A thin bearing, 100 x 116 x 8 mm, lets a ring of about 4 kg turn round a spindle's nose, and its inner ring must be clamped up against a shoulder from below. The nose carries an M100 x 1.5 thread from 2.5 to 10 mm below the bearing; at the bearing's face the inner ring is 105.6 mm across, and the outer ring, which turns, begins at 110.2. The turning ring closes round this space with a 111 mm bore and a seal 12.5 mm down, and gear forces of up to 780 N act 14 mm above the bearing's middle.

Only the inner ring may be touched, so the last 1.5 mm of the nut is turned down to 105, just inside that ring's edge. The rest is 109 across and clears the turning bore by 1 mm.

The nut is 8 high. That gives 5.5 mm of engaged thread, between three and four turns, and leaves 4.5 mm to the seal. The gear's tilting moment is 780 x 14 = 11 N m, a couple of hundred newtons at the thread, so the length is ample.

Four half-round notches, cut with a 5 mm tool and 4 deep, take a hook or pin spanner from below. They go 2 mm into the rim and leave 2.5 to the thread. Thread lock keeps it from working loose. C45 turned from tube is strong enough unhardened.

The model, in FreeCAD:

```python
"""Ring nut. Heights count up from the spindle's nose face; the bearing's lower face lies at 36."""

import FreeCAD as App
import Part
from FreeCAD import Vector

UP = Vector(0, 0, 1)
EDGE = 0.5  # break on turned edges

RING_BEARING = (100, 116, 8, 4, 48)
RING_BEARING_Z = 36
RING_NUT_Z = 28
RING_NUT_D = 109
INNER_LAND_D = 105
CORNERS = range(45, 360, 90)

inside = RING_BEARING[0] / 2
outside = RING_NUT_D / 2
land = INNER_LAND_D / 2
shoulder = RING_BEARING_Z - 1.5

# half section as (radius, z), its square outer corners chamfered
outline = [
    (inside + EDGE, RING_NUT_Z),
    (outside - EDGE, RING_NUT_Z),
    (outside, RING_NUT_Z + EDGE),
    (outside, shoulder - EDGE),
    (outside - EDGE, shoulder),
    (land, shoulder),
    (land, RING_BEARING_Z - EDGE),
    (land - EDGE, RING_BEARING_Z),
    (inside + EDGE, RING_BEARING_Z),
    (inside, RING_BEARING_Z - EDGE),
    (inside, RING_NUT_Z + EDGE),
]
points = [Vector(r, 0, z) for r, z in outline]
profile = Part.Face(Part.makePolygon(points + points[:1]))
body = profile.revolve(Vector(0, 0, 0), UP, 360)

# spanner notches
notch = Part.makeCylinder(5 / 2, 4, Vector(RING_NUT_D / 2 + 0.5, 0, RING_NUT_Z), UP)
notches = [notch.rotated(Vector(0, 0, 0), UP, angle) for angle in CORNERS]

result = body.cut(notches).removeSplitter()
Part.show(result)
```
